The motor of a pusher aeroplane hangs on a small firewall at the end of a hollow foam tail. The keel stiffens that joint on the centre plane, where the tail's two halves meet. x runs forward from the wing's leading edge, z up from the belly.

- The firewall is 6 mm thick. Its front face crosses the shaft line at x = −512.5, z = 119 and leans 3°, top forward.
- It has two upright slots, 3.3 × 7.3 mm, 13 mm above and below the shaft line.
- The tail's inside reaches from z = 102 to 136 at the firewall and from 77.5 to 142 at x = −450. Its outside reaches from 94 to 144 and from 72 to 147.5.
- Motor leads pass at one side, 14.5 mm off centre.
- Loads: 15 N of thrust; the drive's 0.14 kg at 4 g, acting 35 mm behind the firewall.
- One in each of 3,000 aircraft a year.

What the joint lacks is depth along the aircraft, so the keel is an upright web of 3 mm birch plywood, laser-cut. It reaches about 50 mm forward from the firewall.

Its rear edge is 41 mm high and cut at 3°, so it sets the firewall's lean. The front edge is 65 mm high. Upper and lower edges reach about 2 to 4 mm past the hollow into the foam, where the two halves grip and glue them.

Two tabs, 7 mm high, pass through the full 6 mm of the firewall. The drive at 4 g weighs 5.5 N; at 35 mm it bends the joint with 0.19 N m. Over the 26 mm between the tabs that is about 7 N each, little for a glued tab of 21 mm².

The front corners are rounded to 4 mm. A slot of 36 × 30 mm in the middle saves mass at the far end of the tail.

The model, in CadQuery:

```python
"""Keel, lying flat: x is the aircraft's x, y is the aircraft's z, and the thickness runs up from z = 0."""

import cadquery as cq

TAIL_X = -514  # the tail's end before it is trimmed for the firewall, which stands FIREWALL_INSET further forward on the shaft line
THRUST_Z = 119
THRUST_TILT, FIREWALL_INSET = 3, 1.5  # the firewall leans, so that the thrust passes through the balance point and doesn't push the nose down at the launch
FIREWALL = cq.Plane(cq.Location((TAIL_X + FIREWALL_INSET, THRUST_Z, 0), (0, 0, 1), -THRUST_TILT))
PLY = 3
FIREWALL_T = 2 * PLY  # two layers
KEEL_SEAT = [FIREWALL.toWorldCoords((0, z - THRUST_Z, 0)) for z in (140, 99)]  # its rear edge lies on the firewall
KEEL = [(-462, 78), (-462, 143), *((corner.x, corner.y) for corner in KEEL_SEAT)]
KEEL_TAB, KEEL_TAB_R = 7, 13

keel = cq.Workplane("XY").polyline(KEEL).close().extrude(PLY).edges("|Z").edges(">X").fillet(4)
tabs = cq.Workplane(FIREWALL).rarray(1, 2 * KEEL_TAB_R, 1, 2).rect(2 * FIREWALL_T, KEEL_TAB).extrude(PLY)
opening = cq.Workplane("XY", origin=(-486, 114, 0)).slot2D(36, 30, -8).extrude(PLY)

result = keel.union(tabs).cut(opening)
```
